The column turns on a robot's base and carries its arm. Datum: turning axis A1, floor; x toward shoulder axis A2. 1,500 a year, splashed hall.

- A1 reducer: 260 body, seat z 475, 16 M10 on 285. Its 180 square motor rises to z 852, plugs toward −x.
- A2 reducer: same faces; axis x 350, z 815, seat y −15 facing −y, motor behind. Each drive peaks at 6,500 N m.
- The link arm's hub turns within 162 of A2, beyond y −61; its lugs within 220, beyond y −67.
- Stop pin: 32, at (265, 0), up from z 482; 126 kN.
- A2 stop: 188 from A2 at 293°; M12 at ±17/±22, dowel 25; 122 kN.
- Cable trunk 52: radius 215, 92–135°. Hoses: 45 holes, x 118, z 645, M5 at ±29.
- Vertical M6: (139, 199), (0, −235), (−277, −83), (−309, −96).
- Gauges: notch radius 294, 129.5°, z 482; M8 197 from A2, 115°, y −50.
- Lifting M16: y −170; x −88, 46; z 596, 662.

Two drives at right angles, each with 6,500 N m, call for a closed, stiff shell. Ductile iron, sand-cast round cores, gives that in one piece and takes the stop blows without cracking. Welded plate would need many curved seams between the two seats.

The wall is 14 mm, and 9 mm where a collar rings the A1 motor's well, on a 22 mm base plate. Both reducer seats are cast with 4 mm of stock and milled, with a 260 mm bore to centre each case.

The A1 motor stands in a well of 250 × 208 mm. It has 10 mm at its closest side and 60 mm on the −x side, where the plugs are. The well is open at the top, so a 12 mm drain hole runs through the rear wall at y −30, z 516. Without it, splashed water could stand up to the hose ports, 82 mm above the motor's foot at z 540. The hole's lower edge lies 2 mm under the floor at z 512, so that a floor cast slightly low still drains. The floor is 28 mm below the motor's foot; under it, water stays only in the 3 mm gap round the reducer's case, 17 mm deep. The A2 motor lies partly sunk in a barrel cored to 266 mm, which also backs its reducer's seat.

The stop pin sits 46 mm deep in a blind boss that closes all round it, so 126 kN does not meet an open edge. The A2 stop gets a solid bracket on the barrel. Notch, gauge seat and hose ports lie on their own pads or lugs.

The part in CadQuery (millimetres):

```python
"""Column."""

import math
import cadquery as cq

XY = cq.Location(cq.Plane.named("XY"))
XZ = cq.Location(cq.Plane.named("XZ"))


def polar(radius, angle):
    return radius * math.cos(math.radians(angle)), radius * math.sin(math.radians(angle))


def spaced(count, first=0):
    return tuple(first + 360 * k / count for k in range(count))


def bolt_circle(d, angles):
    return [polar(d / 2, a) for a in angles]


def oblong(x0, x1, y0, y1, r):
    return [(x0 + r, y0 + r, r), (x1 - r, y0 + r, r), (x1 - r, y1 - r, r), (x0 + r, y1 - r, r)]


def disc(d, x=0, y=0):
    return [(x, y, d / 2)]


def facing(origin, x_dir, normal):
    return cq.Location(cq.Plane(origin, x_dir, normal))


def offset(plane, distance):
    return plane * cq.Location((0, 0, distance))


def about_z(angle):
    return cq.Location((0, 0, 0), (0, 0, 1), angle)


def under(z, x=0, y=0):
    """A plane that faces -z; its own x and y are x and -y."""
    return facing((x, y, z), (1, 0, 0), (0, 0, -1))


def flipped(points):
    """Points or rings as they lie on the plane that faces the other way."""
    return [(p[0], -p[1], *p[2:]) for p in reversed(points)]


def shifted(points, by):
    return [(p[0] + by[0], p[1] + by[1], *p[2:]) for p in points]


def turned(points, angle):
    c, s = polar(1, angle)
    return [(p[0] * c - p[1] * s, p[0] * s + p[1] * c, *p[2:]) for p in points]


SHOULDER_HEIGHT, SHOULDER_OFFSET = 815, 350
PITCH = {3: 0.5, 4: 0.7, 5: 0.8, 6: 1, 8: 1.25, 10: 1.5, 12: 1.75, 14: 2, 16: 2, 20: 2.5}
STOCK = 4  # left on castings where they are machined
CENTRE = [(0, 0)]
SPOT_STOCK = 2  # left on cast faces under screw heads and round the mastering notches
GAUGE_LUG, GAUGE_REACH, GAUGE_CONE = 12, 17, 2.5  # the reach is from the mouth of the cartridge's cone to the other link
# cycloidal reducer 310, 143 to 1, 3200 N m, oil filled
GEAR_BODY, GEAR_RIM_BACK = 260, 50
GEAR_SCREWS = bolt_circle(285, spaced(16, 11.25))
PEDESTAL_TOP = 425
STOP_R = 265
STOP_PIN = (32, 60)
STOP_PIN_OUT = 14
STOP_PIN_BOSS = [(STOP_R, y, 27) for y in (0, 46)]  # it runs into the column's keel
LOOP_R = 205
LOOP_MOVING = 55
TRUNK_D = 52
HOSE_D = 39
GLAND_HOLE = HOSE_D + 6
GLAND_SCREWS = [(-29, 0), (29, 0)]
CLIP_TAB = 12
CLIP_REACH = TRUNK_D / 2 + CLIP_TAB
PLATE_Z = (482, 504)  # the column's plate
SWIVEL_GAUGE = (294, 129.5)  # radius and angle
PLATE_RINGS = [(0, 0, 300), (*polar(240, 195), 105)]
COLUMN_SEAT_Z = PEDESTAL_TOP + GEAR_RIM_BACK
COLUMN_WALL, COLUMN_FLOOR = 14, 512
COLUMN_ROWS = [(-254, -74, 15, 440, 555, 3, 490), (-220, -120, 65, 420, 610, 3, 490), (-140, -152, 118, 400, 700, 3.5, 490),
               (-20, -160, 140, 400, 812, 4.5, 490), (85, -138, 155, 400, 890, 5, 520), (185, -52, 145, 410, 935, 4.5, 600),
               (280, -22, 120, 500, 955, 4, 720), (370, -8, 100, 598, 950, 4, 790), (440, 0, 88, 705, 900, 3.5, 810)]
SHOULDER_OUT = 65  # the A2 carrier's face from the arm's middle plane
SHOULDER_SEAT = SHOULDER_OUT - GEAR_RIM_BACK
SHOULDER = facing((SHOULDER_OFFSET, 0, SHOULDER_HEIGHT), (1, 0, 0), (0, -1, 0))
BARREL = [(284, -156), (306, -148), (322, -130), (327, -98), (330, 0), (328, SHOULDER_SEAT + STOCK)]
HUB_ROOM = [(338, SHOULDER_SEAT + STOCK), (346, 36), (440, 60), (464, 170)]  # clears the link arm's hub and lugs
BARREL_BORE, PILOT_LAND = 266, 16
MOTOR_WELL, WELL_COLLAR = oblong(-150, 100, -100, 108, 22), 9
WELL_DRAIN = facing((COLUMN_ROWS[0][0], -30, COLUMN_FLOOR + 4), (0, 1, 0), (-1, 0, 0))  # on the rear wall; the hole's lower edge lies 2 mm under the floor
WELL_RIM = facing((-20, 0, 804), (0, 1, 0), (-math.sin(math.radians(40)), 0, math.cos(math.radians(40))))
LOOP_SLOT = (92, 135)
LIFT_PADS, LIFT_PAD_Y, LIFT_PAD_Z = (-88, 46), -170, (596, 662)
COLUMN_HOSE = (118, 645)
COLUMN_HOSE_Y = (-136, 160)
COLUMN_HOSE_SEATS = [XZ * cq.Location((*COLUMN_HOSE, -y)) * cq.Location((0, 0, 0), (1, 0, 0), 180 if y > 0 else 0) for y in COLUMN_HOSE_Y]
BUFFER_R = 188
BUFFER_ANGLE = 293
STOP_BLOCK = (60, 70, 94)
STOP_DOWEL = (25, 50)
STOP_BLOCK_SCREWS = [(x, y) for x in (-17, 17) for y in (-22, 22)]
STOP_PAD = [(140, -85), (160, -85), (224, -16), (224, SHOULDER_SEAT + STOCK), (140, SHOULDER_SEAT + STOCK)]  # a bracket on the barrel: radius and z
BRACKET_ANGLE = 202
BRACKET_SCREWS = [(288, -27), (322, -27)]
RIM_CLIP = (0, -235)
SHOULDER_GAUGE, LUG_Z = (197, 115), SHOULDER_OUT + 2  # radius and angle; the level that the link arm's lugs come down to
GAUGE_POST = (15, 36)  # how far the lug's post reaches inward and sideways from the gauge
COLUMN_GAUGE = SHOULDER * about_z(SHOULDER_GAUGE[1]) * under(LUG_Z - GAUGE_REACH, SHOULDER_GAUGE[0])

NOTCH_LAND = turned([(SWIVEL_GAUGE[0], y, 5.5) for y in (-6, 6)], SWIVEL_GAUGE[1])
STOP_PIN_BOSS_Z = (PLATE_Z[1] - 3, PLATE_Z[1] + 39)
COLUMN_UNDERSIDE = under(COLUMN_SEAT_Z)
COLUMN_SHOULDER = offset(SHOULDER, SHOULDER_SEAT)


def section(x, y0, y1, z0, z1, power, mid, slope):
    """The outline across X at x; both halves lean in from mid by slope, the draft."""
    y, half, edges = (y0 + y1) / 2, (y1 - y0) / 2, []
    for high in (z1 - mid, z0 - mid):
        lean = min(slope * abs(high), 0.6 * half)
        turns = [k * math.pi / 400 for k in range(401)]
        rise = [abs(math.sin(t)) ** (2 / power) if 0 < k < 400 else 0 for k, t in enumerate(turns)]
        fine = [cq.Vector(x, y + (half - lean * r) * math.copysign(abs(math.cos(t)) ** (2 / power), math.cos(t)), mid + high * r) for t, r in zip(turns, rise)]
        run = [0]
        for a, b in zip(fine, fine[1:]):
            run.append(run[-1] + (b - a).Length)
        points = [fine[0]]
        for k in range(1, 16):
            s = run[-1] * k / 16
            i = sum(length <= s for length in run) - 1
            points.append(fine[i] + (fine[i + 1] - fine[i]) * ((s - run[i]) / (run[i + 1] - run[i])))
        points.append(fine[-1])
        ways = [cq.Vector(0, -lean, way * high).normalized() * (run[-1] / 16) for way in (1, -1)]
        edges.append(cq.Edge.makeSpline(points, tangents=ways, parameters=list(range(17)), scale=False))
    return cq.Wire.assembleEdges(edges)


def even(rows):
    """Rows at even steps, on curves that pass through the given ones and never overshoot them."""
    steps = [math.hypot(b[0] - a[0], max(abs(v - u) for u, v in zip(a[1:5], b[1:5]))) for a, b in zip(rows, rows[1:])]
    rates = [[(v - u) / h for u, v in zip(a, b)] for a, b, h in zip(rows, rows[1:], steps)]
    slopes = [rates[0], *([2 * p * q / (p + q) if p * q > 0 else 0 for p, q in zip(a, b)] for a, b in zip(rates, rates[1:])), rates[-1]]
    out, count = [], min(max(round(sum(steps) / 35), 10), 40)
    for i in range(count):
        s, k = i * sum(steps) / (count - 1), 0
        while k < len(steps) - 1 and s > steps[k]:
            s, k = s - steps[k], k + 1
        t, h = s / steps[k], steps[k]
        out.append([(1 + 2 * t) * (1 - t) ** 2 * a + t * (1 - t) ** 2 * h * p + t * t * (3 - 2 * t) * b + t * t * (t - 1) * h * q
                    for a, b, p, q in zip(rows[k], rows[k + 1], slopes[k], slopes[k + 1])])
    return out


def lofted(rows, wall=0, draft=1.5):
    """A smooth solid along X through the rows; with a wall, the room inside it."""
    near = [(rows[max(k - 1, 0)], rows[min(k + 1, len(rows) - 1)]) for k in range(len(rows))]
    rows = [(r[0], *(r[i] + wall * math.hypot(1, (b[i] - a[i]) / (b[0] - a[0])) * (1 if i % 2 else -1) for i in range(1, 5)), *r[5:]) for r, (a, b) in zip(rows, near)]
    return cq.Workplane(obj=cq.Solid.makeLoft([section(*r, math.tan(math.radians(draft))) for r in even(rows)]))


def above(plane):
    """All the room on the side that the plane faces."""
    return cq.Workplane(cq.Plane(plane)).box(4000, 4000, 2000, centered=(True, True, False))


def tangents(rings):
    """The straight runs of the band round the rings, each from one ring to the next."""
    runs = []
    for (x0, y0, r0), (x1, y1, r1) in zip(rings, rings[1:] + rings[:1]):
        a = math.atan2(y1 - y0, x1 - x0) - math.acos((r0 - r1) / math.hypot(x1 - x0, y1 - y0))
        runs.append(((x0 + r0 * math.cos(a), y0 + r0 * math.sin(a)), (x1 + r1 * math.cos(a), y1 + r1 * math.sin(a))))
    return runs


def band(rings, plane):
    outline = cq.Workplane(cq.Plane(plane))
    if len(rings) == 1:
        x, y, r = rings[0]
        return outline.moveTo(x, y).circle(r)
    runs = tangents(rings)
    outline = outline.moveTo(*runs[0][0])
    for (_, b), (c, _) in zip(runs, runs[1:] + runs[:1]):
        outline = outline.lineTo(*b).tangentArcPoint(c, relative=False)
    return outline.close()


def pad(rings, z0, z1, plane=XY, draft=0):
    """Extrudes an outline from z0 to z1 of the plane; with draft it narrows toward z1."""
    start = band(rings, offset(plane, z0))
    if not draft:
        return start.extrude(z1 - z0)
    less = abs(z1 - z0) * math.tan(math.radians(draft))
    end = band([(x, y, r - less) for x, y, r in rings], offset(plane, z1))
    return cq.Workplane(obj=cq.Solid.makeLoft([start.val(), end.val()], True))


def spun(outside, plane=XY):
    """The solid of a turned profile about the plane's z."""
    points = [*outside, (0, outside[-1][1]), (0, outside[0][1])]
    profile = cq.Workplane("XZ").polyline([(d / 2, z) for d, z in points]).close()
    return profile.revolve(360, (0, 0, 0), (0, 1, 0)).val().moved(plane)


def flat(plane, rings, level, stock):
    """The stock that is milled off a face, down to the level."""
    return pad(rings, level, level + stock + 1, plane)


def bores(plane, points, profile):
    """The same turned profile at each of the plane's points."""
    tool = spun(profile)
    return cq.Workplane().newObject([tool.moved(plane * cq.Location((x, y, 0))) for x, y in points])


def seat(plane, points, d, top, depth, lead):
    return bores(plane, points, [(d, top - depth), (d, top - lead), (d + 2 * lead, top)])


def holes(plane, points, d, depth, thread=0, sink=0, pointed=False):
    """Drilled holes. Threads are plain, at the major diameter."""
    core = round(d - PITCH[d] + 0.01, 1) if thread else d
    profile = [(0.2, -depth - 0.3 * core)] if pointed else []
    profile += [(core, -depth)]
    if thread:
        profile += [(core, -thread), (d, -thread)]
    if sink:
        profile += [(d, -(sink - d) / 2), (sink, 0)]
    else:
        profile += [(d, 0)]
    return bores(plane, points, profile)


def arc_slot(radius, start, end, width, z0, z1):
    inner, outer, middle = radius - width / 2, radius + width / 2, (start + end) / 2
    return (
        cq.Workplane("XY", origin=(0, 0, z0))
        .moveTo(*polar(inner, start))
        .threePointArc(polar(inner, middle), polar(inner, end))
        .tangentArcPoint(polar(outer, end), relative=False)
        .threePointArc(polar(outer, middle), polar(outer, start))
        .tangentArcPoint(polar(inner, start), relative=False)
        .close()
        .extrude(z1 - z0)
    )


def column_outside():
    collar = pad([(x, y, r + WELL_COLLAR) for x, y, r in MOTOR_WELL], COLUMN_FLOOR, COLUMN_FLOOR + 480)
    bracket = (
        cq.Workplane(cq.Plane(SHOULDER * about_z(BUFFER_ANGLE) * XZ))
        .polyline(STOP_PAD)
        .close()
        .extrude(STOP_BLOCK[1] / 2 + 5, both=True)
    )
    column = (
        lofted(COLUMN_ROWS)
        .intersect(above(offset(XY, PLATE_Z[1] - 6)))
        .cut(collar.intersect(above(WELL_RIM)))
        .union(collar.cut(above(WELL_RIM)))
        .cut(spun(HUB_ROOM, SHOULDER))
        .union(spun(BARREL, SHOULDER))
        .union(bracket)
        .union(pad(PLATE_RINGS, *PLATE_Z).edges(">Z").fillet(5))
        .union(pad(STOP_PIN_BOSS, *STOP_PIN_BOSS_Z, draft=3))
        .union(pad(NOTCH_LAND, PLATE_Z[0], PLATE_Z[0] - SPOT_STOCK, draft=10))
        .union(pad(disc(326), PLATE_Z[0], COLUMN_SEAT_Z - STOCK, draft=3))
    )
    for x in LIFT_PADS:
        # the blend runs round the pad's root, on the column's wall
        root = cq.selectors.BoxSelector((x - 40, LIFT_PAD_Y + 2, LIFT_PAD_Z[0] - 38), (x + 40, -111, LIFT_PAD_Z[1] + 38), boundingbox=True)
        column = column.union(pad([(x, z, 27) for z in LIFT_PAD_Z], 112, -LIFT_PAD_Y, XZ, draft=6)).edges(root).fillet(6)
    foot = LUG_Z - GAUGE_REACH - SHOULDER_SEAT + 2  # the gauge lug, on a post beside the reducer's rim
    return (
        column
        .union(pad(disc(76, *COLUMN_HOSE), -COLUMN_HOSE_Y[1], -COLUMN_HOSE_Y[0], XZ))
        .union(pad(oblong(-50, 11, -GAUGE_POST[1], -12, 6), foot, foot + 26, COLUMN_GAUGE))
        .union(pad(oblong(-GAUGE_POST[0], 11, -GAUGE_POST[1], -12, 6), 0, foot, COLUMN_GAUGE))
        .union(pad(oblong(-GAUGE_POST[0], 11, -GAUGE_POST[1], 11, 6), -GAUGE_LUG, 0, COLUMN_GAUGE))
    )


def column_room():
    cored = GEAR_BODY - 2 * STOCK
    room = (
        lofted(COLUMN_ROWS[1:-1], COLUMN_WALL)
        .intersect(above(offset(XY, COLUMN_FLOOR)))
        .cut(pad(disc(316), -200, 200, SHOULDER))  # the barrel's wall
        .cut(spun([(d + 2 * COLUMN_WALL, z - 12) for d, z in HUB_ROOM], SHOULDER))
    )
    for x in LIFT_PADS:
        room = room.cut(pad([(x, z, 22) for z in LIFT_PAD_Z], 126, 200, XZ))
    return (
        room
        .cut(pad(STOP_PIN_BOSS[:1], *STOP_PIN_BOSS_Z, draft=3))  # the boss closes all round the stop pin
        .union(pad(MOTOR_WELL, COLUMN_FLOOR, 960))
        .union(spun([(cored, COLUMN_SEAT_Z - STOCK), (cored, COLUMN_SEAT_Z + PILOT_LAND), (BARREL_BORE, COLUMN_SEAT_Z + PILOT_LAND + 4), (BARREL_BORE, COLUMN_FLOOR + 32)]))
        .union(spun([(BARREL_BORE + 6, -170), (BARREL_BORE, SHOULDER_SEAT - PILOT_LAND - 4), (cored, SHOULDER_SEAT - PILOT_LAND), (cored + 1, SHOULDER_SEAT + STOCK)], SHOULDER))
        .union(pad(disc(GLAND_HOLE, *COLUMN_HOSE), -COLUMN_HOSE_Y[1] - 10, -COLUMN_HOSE_Y[0] + 10, XZ))
        .union(arc_slot(LOOP_R + 10, *LOOP_SLOT, 62, PLATE_Z[0], PLATE_Z[1]))
    )


def column_casting():
    return column_outside().cut(column_room())


column = (
    column_casting()
    # stop pin hole
    .cut(holes(under(PLATE_Z[0]), [(STOP_R, 0)], 25, STOP_PIN[1] - STOP_PIN_OUT + 0.5, pointed=True))
    # underside
    .cut(flat(COLUMN_UNDERSIDE, disc(330), 0, STOCK))
    .cut(flat(COLUMN_UNDERSIDE, flipped(disc(30, *polar(*SWIVEL_GAUGE))), COLUMN_SEAT_Z - PLATE_Z[0], SPOT_STOCK))
    .cut(seat(COLUMN_UNDERSIDE, [(STOP_R, 0)], STOP_PIN[0], COLUMN_SEAT_Z - PLATE_Z[0], STOP_PIN[1] - STOP_PIN_OUT, 1))
    .cut(seat(COLUMN_UNDERSIDE, CENTRE, GEAR_BODY, 0, PILOT_LAND + 4, 1))
    .cut(holes(COLUMN_UNDERSIDE, GEAR_SCREWS, 10, 25, 23))
    # shoulder
    .cut(flat(COLUMN_SHOULDER, disc(332), 0, STOCK))
    .cut(flat(COLUMN_SHOULDER, turned(oblong(150, 232, -48, 48, 12), BUFFER_ANGLE), 0, STOCK))
    .cut(seat(COLUMN_SHOULDER, CENTRE, GEAR_BODY, 0, PILOT_LAND + 4, 1))
    .cut(holes(COLUMN_SHOULDER, GEAR_SCREWS, 10, 28, 23))
    .cut(holes(COLUMN_SHOULDER, turned(shifted(STOP_BLOCK_SCREWS, (BUFFER_R, 0)), BUFFER_ANGLE), 12, 30, 26))
    .cut(holes(COLUMN_SHOULDER, [polar(BUFFER_R, BUFFER_ANGLE)], STOP_DOWEL[0], STOP_DOWEL[1] / 2 + 2))
    # lifting pads
    .cut(holes(offset(XZ, -LIFT_PAD_Y), [(x, z) for x in LIFT_PADS for z in LIFT_PAD_Z], 16, 26, 20))
    # clip and bracket threads
    .cut(holes(under(PLATE_Z[0]), flipped([polar(LOOP_R + CLIP_REACH, LOOP_MOVING), RIM_CLIP, *turned(BRACKET_SCREWS, BRACKET_ANGLE)]), 6, 27, 24))
)
for gland_seat in COLUMN_HOSE_SEATS:
    column = column.cut(holes(gland_seat, GLAND_SCREWS, 5, 12, 10))

result = (
    column
    # mastering notch
    .cut(holes(under(PLATE_Z[0], *polar(*SWIVEL_GAUGE)), CENTRE, 1.5, 3, sink=4))
    # gauge cartridge thread
    .cut(holes(COLUMN_GAUGE, CENTRE, 8, GAUGE_LUG + 7.5, GAUGE_LUG + 5, sink=8 + 2 * GAUGE_CONE))
    # drain hole
    .cut(holes(WELL_DRAIN, CENTRE, 12, 36))
)
```
